A table-top hydraulic arm stands on a ladder-shaped base, and this is one of its two side bars. To save tooling, the same piece must also serve as the strips of the arm, with at most one hole reopened.

Measured from the centre of the first hole:
- 5 mm wooden dowels press in at 0, 180, 232.5 and 292.5 mm and must hold without glue.
- A #10-24 screw (4.83 mm) must hold without a nut at 150 mm. On the arm, one at 60 mm, locked by a nut, carries a turning joint.
- Cable ties, 2.5 × 1 mm, pass through at 7.5, 90 and 262.5 mm.
- Barrel pegs of 4.6 mm must turn in the holes.
- Pupils move joints in steps of 7.5 mm.
- As an arm held at its first hole, it bears 1 N at 328 mm and about 0.07 N·m from its own weight and its tip's.
- The base must fit a field 350 mm long.
- 40,000 a year as side bars, 100,000 in all.

At 100,000 a year, one ABS injection moulding for every strip is the clear choice. It is 302.5 × 10 × 5 mm with 40 holes at 7.5 mm, the step that pupils need.

One hole has to grip a dowel and let a peg turn. Eight teeth measure 4.8 mm over their tips: a 5 mm dowel bites 0.1 mm into them all round, and a 4.6 mm peg keeps 0.2 mm of play. The grooves between the teeth reach 5.4 mm, and a lead-in of 6.4 mm at both faces starts the dowel from either side.

Teeth alone give a screw little thread. Holes 9 and 21, at 60 and 150 mm, therefore close to a plain 4 mm land, 2.6 mm long, in which the screw cuts a full thread. No dowel or peg fits these two, so a joint that moves past them skips one hole.

As an arm, the strip is weakest at its second hole: (1 N × 320 mm + 70 N·mm) / 18 mm³ = 22 MPa, which ABS bears. The outer edges are rounded 0.4 mm, and the sides have 0.6° of draft.

The part in CadQuery (millimetres):

```python
"""Rail."""

import cadquery as cq

PITCH = 7.5
TEETH = 8
TOOTH_D = 4.8  # over the tips of the teeth
ROOT_D = 5.4
GROOVE_W = 1.3
MOUTH_D = 6.4
LEAD_IN = 0.8
LAND_D, LAND_GROOVE_W, LAND_GROOVE_L = 4, 0.9, 1.2  # where a #10 screw must hold without a nut
DRAFT = 0.6
PLAY = 0.1  # the lead-in's cone starts this much under the diameter over the teeth, so that the two cuts overlap
HOLES = 40
STRIP_W, STRIP_T = 10, 5
STRIP_SPAN = (HOLES - 1) * PITCH
STRIP_EDGE_R = 0.4
SPARE_HOLE = 21
ARM_HOLE = 9
SCREW_HOLES = (ARM_HOLE, SPARE_HOLE)


def along(hole):
    """Where a hole lies along its strip."""
    return (hole - 1) * PITCH


def toothed_hole(depth, tooth_d=TOOTH_D, groove_w=GROOVE_W):
    section = (
        cq.Sketch()
        .circle(tooth_d / 2)
        .parray(ROOT_D / 4, 0, 360, TEETH)
        .slot(ROOT_D / 2 - groove_w, groove_w)
        .reset()
        .clean()
    )
    lead_in = cq.Workplane(
        obj=cq.Solid.makeCone(
            (tooth_d - PLAY) / 2, MOUTH_D / 2, LEAD_IN, pnt=cq.Vector(0, 0, depth / 2 - LEAD_IN)
        )
    )
    return (
        cq.Workplane("XY")
        .placeSketch(section)
        .extrude(depth / 2, both=True)
        .union(lead_in)
        .union(lead_in.mirror("XY"))
    )


def screw_hole(depth):
    """A toothed hole whose teeth close to a plain land, in which a #10 screw cuts a full thread."""
    land = cq.Workplane("XY").circle(MOUTH_D / 2).extrude(depth / 2 - LAND_GROOVE_L, both=True)
    pilot = cq.Workplane("XY").circle(LAND_D / 2).extrude(depth / 2, both=True)
    return toothed_hole(depth, LAND_D, LAND_GROOVE_W).cut(land).union(pilot)


def place(core, holes):
    """The same core at each of those holes."""
    return (
        cq.Workplane("XY")
        .pushPoints([(along(n), 0) for n in holes])
        .eachpoint(lambda loc: core.val().moved(loc))
    )


def make_rail():
    """The strip as it leaves the mould, with hole 1 at the origin."""
    outline = cq.Sketch().rect(STRIP_SPAN + STRIP_W, STRIP_W).vertices().fillet(2 * STRIP_EDGE_R).reset()
    strip = (
        cq.Workplane("XY", origin=(STRIP_SPAN / 2, 0, 0))
        .placeSketch(outline)
        .extrude(STRIP_T / 2, taper=DRAFT)
        .mirror("XY", union=True)
        .faces("<Z or >Z")
        .edges()
        .fillet(STRIP_EDGE_R)
    )
    plain_holes = [n for n in range(1, HOLES + 1) if n not in SCREW_HOLES]
    return strip.cut(place(toothed_hole(STRIP_T), plain_holes)).cut(place(screw_hole(STRIP_T), SCREW_HOLES))


result = make_rail()
```
